Six a year are needed of this link between a snake robot's first joint and its camera barrel. Measure from the joint axis along the spine. The joint's 19 mm hub face lies 6.35 mm to one side of the spine, with four M2 threads on a 10.9 mm square and two 2 mm dowels 7.7 mm either side of centre, across the spine, which stand 8.5 mm out of it. Below that face a lobe of 16.2 mm radius swings ±90°; beyond it, the neighbour's wall stands 12.5 mm from the axis. That wall is 26.2 mm wide; from its sides the neighbour's 50.8 mm body falls back at 45°, on planes that cross the spine 0.6 mm in front of the axis. The barrel's rear end stands at 40 mm; from there it has a 47 mm seal bore 4 mm deep, then an M45 × 1 thread from 5 to 11.5 mm. A stalk with a 9.97 mm head goes in along the joint axis, and four strands of wiring of about 1.1 mm must pass from it to the barrel, with room for one loop. A 100 N knock acts 68 mm out, in rain, and the whole must pass a 60 mm pipe.

The knock puts 6.8 N m and up to 100 N of pull on the hub face, about 240 N on each of the two far M2 screws. The arm is therefore solid 7075-T6, in one piece with the barrel's mount. At six a year it is turned from bar, and the arm is milled on its end.

The arm's 12 mm radius clears the neighbour's wall by 0.5 mm, and the back wall at 16.7 mm clears the lobe by the same. At 90° the link's own 45° facets, which cross the spine at 1.9 mm, clear the neighbour's by 0.9 mm. One dowel has a round hole and the other a slot, so that spacing errors don't bind.

In front, a 46.9 mm land with an O-ring groove stands behind the thread and fills the seal bore. A 41 mm room inside takes the loop of wire. The wall at the thread's relief is 1.2 mm.

A 10 mm bore holds the stalk. A 6 mm way leads the wires forward, and a small plugged hole lets them be drawn through.

CAD program (build123d, mm):

```python
"""Head adapter.

x runs along the spine from the joint's axis, y along that axis (the passive axis below) from the spine towards the arm, and z is up.
"""

import math
from build123d import *

def both_sides(x, y):
    return [(x, y), (x, -y)]


BODY_R = 25.4
ARM_R, ARM_FACE = 12, 6.35  # the passive half joint
BACK = 16.7
REAR_FACET = 1.9
BLEND = 3
NOTCH_R = 1.5
FAR = 40
SCREWS = {1.6: (0.35, 1.25, 1.8, 3, 1.6, 1.5), 2: (0.4, 1.6, 2.2, 3.8, 2, 1.5), 2.5: (0.45, 2.05, 2.7, 4.5, 2.5, 2), 3: (0.5, 2.5, 3.2, 5.5, 3, 2.5)}
DRILL_POINT = 140
M2_BORE = 4
JOINT_HALF = 5.45
JOINT_SEAT = 22.3
JOINT_SCREWS = [(u * JOINT_HALF, v * JOINT_HALF) for v in (1, -1) for u in (1, -1)]
DOWELS = both_sides(0, 7.7)
PIN_SLIP = 2.03
SLOT_PLAY, SLOT_DEPTH = 0.2, 8.8  # one dowel locates in a hole, the other clocks in a slot, which takes up errors in their spacing
LEAD_IN = 0.3
ADAPTER_END = 40
HEAD_LAND = 46.9
HEAD_LAND_END = 43.8
HEAD_GROOVE = (44.6, 41, 43)
HEAD_THREAD = 45
THREAD_RELIEF = (0.8, 1.8)
HEAD_THREAD_END = 50.5
HEAD_ROOM_D, HEAD_FLOOR, HEAD_SUMP, HEAD_WAY_D, HEAD_WAY_Y, HEAD_WAY_END = 41, 25, (29, 18.5), 6, 14, 2
HEAD_STALK_BORE = 10
ACCESS_X = 20.6
ACCESS_SINK = 25.1


def rod(d, start, end, at=(0, 0)):
    """A plain cylinder along z."""
    return Solid.make_cylinder(d / 2, abs(end - start), Plane((*at, min(start, end))))


def turned(outline, axis=Axis.Z):
    """A body of revolution from (radius, place along the axis) corners."""
    with BuildPart() as part:
        with BuildSketch(Plane.XZ):
            with BuildLine():
                Polyline([p if axis == Axis.Z else p[::-1] for p in outline], close=True)
            make_face()
        revolve(axis=axis)
    return part.part


def blind_hole(d, depth):
    """A drilled hole down from z = 0, with the drill's point."""
    return turned([(0, 0), (d / 2, 0), (d / 2, -depth), (0, -depth - point_length(d))])


def point_length(d):
    return d / 2 / math.tan(math.radians(DRILL_POINT / 2))


def screw_hole(size, bore):
    """A clearance hole below z = 0 and the head's counterbore above it."""
    return rod(SCREWS[size][2], 0, -FAR) + rod(bore, 0, FAR)


def lead_in(d):
    """The chamfer at the mouth of a hole that goes down from z = 0."""
    return Solid.make_cone(d / 2 - LEAD_IN, d / 2 + LEAD_IN, 2 * LEAD_IN, Plane((0, 0, -2 * LEAD_IN)))


def pocket_lead_in(outline, down=1):
    """The same round the mouth of the dowel's slot."""
    mouth = Face(outline.face().outer_wire().offset_2d(LEAD_IN))
    return Solid.extrude_taper(mouth, (0, 0, -2 * LEAD_IN * down), 45)


def across_at(points, y):
    """Places on the arm, for what runs along the passive axis."""
    return [Pos(x, y, z) * Rot(-90, 0, 0) for x, z in points]


def panel(x0, x1, y0, y1, radius=0):
    with BuildSketch() as sketch:
        with Locations(((x0 + x1) / 2, (y0 + y1) / 2)):
            Rectangle(x1 - x0, y1 - y0)
        if radius:
            fillet(sketch.vertices(), radius)
    return sketch.sketch


def bar(start, end, radius):
    with BuildSketch() as sketch:
        SlotArc(Edge.make_line(start, end), 2 * radius)
    return sketch.sketch


def prism(outline, start, end):
    """The outline, drawn in plan, between two heights."""
    return Compound([Solid.extrude(Pos(0, 0, start) * face, (0, 0, end - start)) for face in outline.faces()])


def side_outline(arm=ARM_R, facet=REAR_FACET):
    """Seen along the passive axis: the arm and the two rear facets."""
    with BuildSketch() as sketch:
        knee = facet + arm
        Polygon((0, -arm), (knee, -arm), (facet + FAR, -FAR), (2 * FAR, -FAR), (2 * FAR, FAR), (facet + FAR, FAR), (knee, arm), (0, arm), align=None)
        fillet(sketch.vertices().filter_by(lambda v: abs(v.X - knee) < 1e-6), BLEND)
        Circle(arm)
    return sketch.sketch


def notch_outline(back=BACK, radius=NOTCH_R):
    """The room for the lobe of the module behind."""
    with BuildSketch() as sketch:
        add(panel(-FAR, back, -FAR, ARM_FACE))
        if radius:
            fillet(sketch.vertices().sort_by_distance((back, ARM_FACE, 0))[0], radius)
    return sketch.sketch


SLOT_PLACE, DOWEL_PLACE = across_at(DOWELS, ARM_FACE)


def dowel_slot_outline():
    """It points at the other dowel."""
    return bar((0, -SLOT_PLAY), (0, SLOT_PLAY), PIN_SLIP / 2)


def arm_holes(side):
    """Joint screws in one half of an arm, and the dowel's slot in the upper half or its hole in the lower."""
    screws = [place * screw_hole(2, M2_BORE) for place in across_at([p for p in JOINT_SCREWS if p[1] * side > 0], JOINT_SEAT)]
    if side > 0:
        return [*screws, SLOT_PLACE * (prism(dowel_slot_outline(), -1, SLOT_DEPTH).solid() + pocket_lead_in(dowel_slot_outline(), -1))]
    return [*screws, DOWEL_PLACE * (rod(PIN_SLIP, -1, FAR) + Rot(180, 0, 0) * lead_in(PIN_SLIP))]


def within_arm(holes):
    """The holes stop where they leave the arm's face."""
    return [hole & Solid.make_box(FAR, FAR, 2 * FAR, Plane((-FAR / 2, ARM_FACE - 1, -FAR))) for hole in holes]


HEAD_RELIEF_END = HEAD_LAND_END + THREAD_RELIEF[1]
ADAPTER_OUTLINE = [(BODY_R, -ARM_R), (BODY_R, ADAPTER_END), (HEAD_LAND / 2, ADAPTER_END), (HEAD_LAND / 2, HEAD_GROOVE[1]), (HEAD_GROOVE[0] / 2, HEAD_GROOVE[1]), (HEAD_GROOVE[0] / 2, HEAD_GROOVE[2]),
                   (HEAD_LAND / 2, HEAD_GROOVE[2]), (HEAD_LAND / 2, HEAD_LAND_END), (HEAD_THREAD / 2 - THREAD_RELIEF[0], HEAD_LAND_END), (HEAD_THREAD / 2 - THREAD_RELIEF[0], HEAD_RELIEF_END),
                   (HEAD_THREAD / 2, HEAD_RELIEF_END), (HEAD_THREAD / 2, HEAD_THREAD_END - THREAD_RELIEF[0]), (HEAD_THREAD / 2 - THREAD_RELIEF[0], HEAD_THREAD_END),
                   (HEAD_ROOM_D / 2, HEAD_THREAD_END), (HEAD_ROOM_D / 2, HEAD_FLOOR), (HEAD_SUMP[0] / 2, HEAD_FLOOR), (HEAD_SUMP[0] / 2, HEAD_SUMP[1]), (0, HEAD_SUMP[1]), (0, -ARM_R)]
ACCESS_HEAD = 6.8

with BuildPart() as part:
    add(Rot(45, 0, 0) * turned([(r, min(x, -ARM_R - 1) if x < 0 else x) for r, x in ADAPTER_OUTLINE], Axis.X))
    extrude(Plane.XZ * side_outline(), amount=FAR, both=True, mode=Mode.INTERSECT)
    add(prism(notch_outline(radius=0), -FAR, FAR), mode=Mode.SUBTRACT)
    add(within_arm(arm_holes(1) + arm_holes(-1)), mode=Mode.SUBTRACT)
    add(across_at([(0, 0)], ARM_FACE)[0] * rod(HEAD_STALK_BORE, 0, FAR), mode=Mode.SUBTRACT)
    add(Pos(HEAD_FLOOR, HEAD_WAY_Y, 0) * Rot(0, 90, 0) * blind_hole(HEAD_WAY_D, HEAD_FLOOR - HEAD_WAY_END), mode=Mode.SUBTRACT)
    sink = turned([(0, 1), (ACCESS_HEAD / 2 + 1, 1), (1.5, 1.5 - ACCESS_HEAD / 2), (1.5, HEAD_WAY_Y - ACCESS_SINK), (0, HEAD_WAY_Y - ACCESS_SINK)])
    add(across_at([(ACCESS_X, 0)], ACCESS_SINK)[0] * sink, mode=Mode.SUBTRACT)  # the harness is drawn through by this hole

result = part.part
```
